A quartz vessel of hot acid stands inside a stainless can, and the gap between them at the mouth has to be closed. This part keeps fumes and drips out of the insulation, centres the vessel, and holds it if the tank is tipped mouth down in handling: 65 N, empty. In use, the vessel's weight is carried from below.

Depths are from the flange's top face, diameters about the common axis. The quartz neck is 289.4 mm across up to 18 mm depth. There it bends outward into a lip that rises at 20° to a rounded edge, 328.9 mm across. The lip's crest is 0.5 mm above the flange. The flange's bore is 335 mm and 8 mm deep; below it the can's bore is 337 mm. Side insulation, fitted later through the can's open base, will end at 27 mm depth.

The vessel is lathe-worked glass, so expect no close fits. Quartz reaches 180 °C and steel about 95 °C. Quartz must never touch steel. Drips of sulphuric, hydrochloric and nitric acid are rinsed off. We build 100 tanks a year.

Steel grows away from quartz here. From 20 to 95 °C the flange's bore gains 335 × 17e-6 × 75 = 0.43 mm, or about 0.21 mm a side, while the quartz hardly moves. A rigid filler would pull on the glass or break its bond. Silicone stretches about 7% across the narrowest gap, 3 mm at the lip's edge, and stands 180 °C. Hot acid does attack it, so the rinsing matters.

I pour it in place, because a liquid follows whatever shape the glass lathe delivers. The can stands mouth down on a plate that centres the vessel, with tape over the slit, and the silicone goes in through the open base. It therefore finishes flush with the flange and has a level face at the other end.

The seal is 25 mm deep. That fills the space under the lip, takes in 7 mm of straight neck, and stops 2 mm short of the insulation. Tipped mouth down, the neck's bond alone would see 65 / (π × 289.4 × 7) = 0.01 MPa.

The model, in build123d:

```python
"""Rim seal. A ring between lip and can. The film that is brushed on the neck below the seal is left out.

Drawn mouth up: z = 0 is the tank's base, and the flange's top face is at z = 320.
"""

from math import cos, pi, radians, sin, tan
from build123d import *

CAN_R, SHEET = 170, 1.5
CAN_IN = CAN_R - SHEET
HEIGHT = 320
FLANGE_IN = 167.5
FLANGE_T = 8
FLANGE_Z = HEIGHT - FLANGE_T
BORE, QUARTZ = 279.4, 5  # wall
QUARTZ_R = BORE / 2 + QUARTZ
FLOOR_Z, WELL_R, WELL_RIM_R, WELL_DEPTH = 35.5, 36, 42, 3
WELL_Z = FLOOR_Z - WELL_DEPTH
FLOOR_DISH, KNUCKLE = 3.5, 22  # drains to the well; kept shallow over a flat underside
LIP_R, LIP_Z, LIP_SLOPE, LIP_BEND, LIP_EDGE = 165, 309, radians(20), 10, 2  # its crest is 0.5 above the flange
LIP_END = LIP_Z + (LIP_R - QUARTZ_R) * tan(LIP_SLOPE)
CRUCIBLE_OUTSIDE = [  # r, z and corner radius
    (0, WELL_Z), (WELL_R, WELL_Z, 2 * QUARTZ), (WELL_RIM_R, FLOOR_Z, QUARTZ), (QUARTZ_R, FLOOR_Z, KNUCKLE),
    (QUARTZ_R, LIP_Z, LIP_BEND), (LIP_R, LIP_END)]
CRUCIBLE_INSIDE = [
    (0, WELL_Z + QUARTZ), (WELL_R, WELL_Z + QUARTZ, QUARTZ), (WELL_RIM_R, FLOOR_Z + QUARTZ, 2 * QUARTZ),
    (BORE / 2, FLOOR_Z + QUARTZ + FLOOR_DISH, KNUCKLE - QUARTZ),
    (BORE / 2, LIP_Z + QUARTZ * tan(pi / 4 - LIP_SLOPE / 2), LIP_BEND + QUARTZ),
    (LIP_R - QUARTZ * sin(LIP_SLOPE), LIP_END + QUARTZ * cos(LIP_SLOPE))]
SEAL_Z = 295


def contour(corners):
    return FilletPolyline(*[c[:2] for c in corners], radius=[c[2] for c in corners[1:-1]])


def crucible_section():
    """Half section: centre well, dished floor, wall and flared lip."""
    with BuildSketch() as section:
        with BuildLine():
            contour(CRUCIBLE_OUTSIDE)
            contour(CRUCIBLE_INSIDE)
            for end in 0, -1:
                Line(CRUCIBLE_OUTSIDE[end], CRUCIBLE_INSIDE[end])
        make_face()
        fillet(section.vertices().sort_by(Axis.X)[-2:], LIP_EDGE)
    return section.sketch


with BuildSketch() as section:
    Polygon((QUARTZ_R, SEAL_Z), (CAN_IN, SEAL_Z), (CAN_IN, FLANGE_Z), (FLANGE_IN, FLANGE_Z), (FLANGE_IN, HEIGHT),
            (QUARTZ_R, HEIGHT), align=None)
    add(crucible_section(), mode=Mode.SUBTRACT)
with BuildPart() as seal:
    with BuildSketch(Plane.XZ):
        add(section.faces().sort_by(SortBy.AREA)[-1])
    revolve()

result = seal.part
```
